Samples up to 180 mm in diameter and 250 long enter a vacuum glove box through a round lock, of which this is the body. It is welded through a 220.4 mm hole in the box's side wall, whose outer face lies 22 mm from the body's inner end; a 10 mm thick door flange, 236 mm outside and 200 bore, is welded on each end to make 280 mm over both; and three stubs with 9 mm spigots for two valves and a gauge stand on top, 87, 142 and 197 mm from the inner end. The lock is pumped to full vacuum with 0.1 MPa outside, door brackets welded beside the flanges pull with up to 2.7 kN each, cleaning is by water and 70% ethanol, never bleach, and 200 a year are built.

A round body carries outside pressure as plain compression, and a tube mill can supply it to size, so this part is only sawn and drilled. I take 304 tube, 220 mm outside with a 5 mm wall (stock pipe is 219.1), which at its nominal size slides through the side wall's hole with 0.2 mm all round. But a mill holds the diameter only to about 0.5%, here 1.1 mm either way, and a tube of 221.1 mm does not enter a 220.4 mm hole. So each delivery of tube is measured before the walls for it are cut, and I ask the side wall's designer to make the hole 0.4 mm wider than the largest diameter found, which may take up to 221.5 mm. I ask the same diameter of the designers of the 4 mm ring that is welded round the tube against the wall's outer face, and of the door brackets, whose hollowed ends sit on the tube. The model below draws the tube at its nominal 220 mm.

Pressure asks for little: 0.1 x 110 / 5 = 2.2 MPa. I still keep 5 mm, because the door brackets are welded to the outside near the ends and pull there with 2.7 kN.

The 210 mm bore is wider than the flanges' 200, so samples meet no narrower place between the doors. The ends are cut square at 260 mm; with two 10 mm flanges that gives the 280.

Three 9.2 mm holes in one line along the top take the stubs' spigots with 0.1 mm all round, which locates them for welding. They go through the upper wall only.

CAD program (FreeCAD, mm):

```python
"""Antechamber tube. Z = 0 is its inner end, and Y points up."""

import FreeCAD as App
import Part
from FreeCAD import Vector

ANTE_L = 280
ANTE_INSIDE = 32
TUBE_D = 220  # nominal; the mill holds it to 1.1 either way, so the wall's hole is cut to the measured tube
TUBE_WALL = 5
RIM_T = 10
TUBE_L = ANTE_L - 2 * RIM_T
STUB_HOLE = 9.2
ANTE_STUBS = [120 + 55 * k for k in (-1, 0, 1)]  # from the right wall: vacuum, gauge, gas; a valve sweeps 58 as it is screwed in

TUBE_STUBS = [ANTE_INSIDE - RIM_T + x for x in ANTE_STUBS]

tube = Part.makeCylinder(TUBE_D / 2, TUBE_L)
tube = tube.cut(Part.makeCylinder(TUBE_D / 2 - TUBE_WALL, TUBE_L))
for z in TUBE_STUBS:
    start = Vector(0, TUBE_D / 2 - 2 * TUBE_WALL, z)
    tube = tube.cut(Part.makeCylinder(STUB_HOLE / 2, 4 * TUBE_WALL, start, Vector(0, 1, 0)))

result = tube
Part.show(result)
```
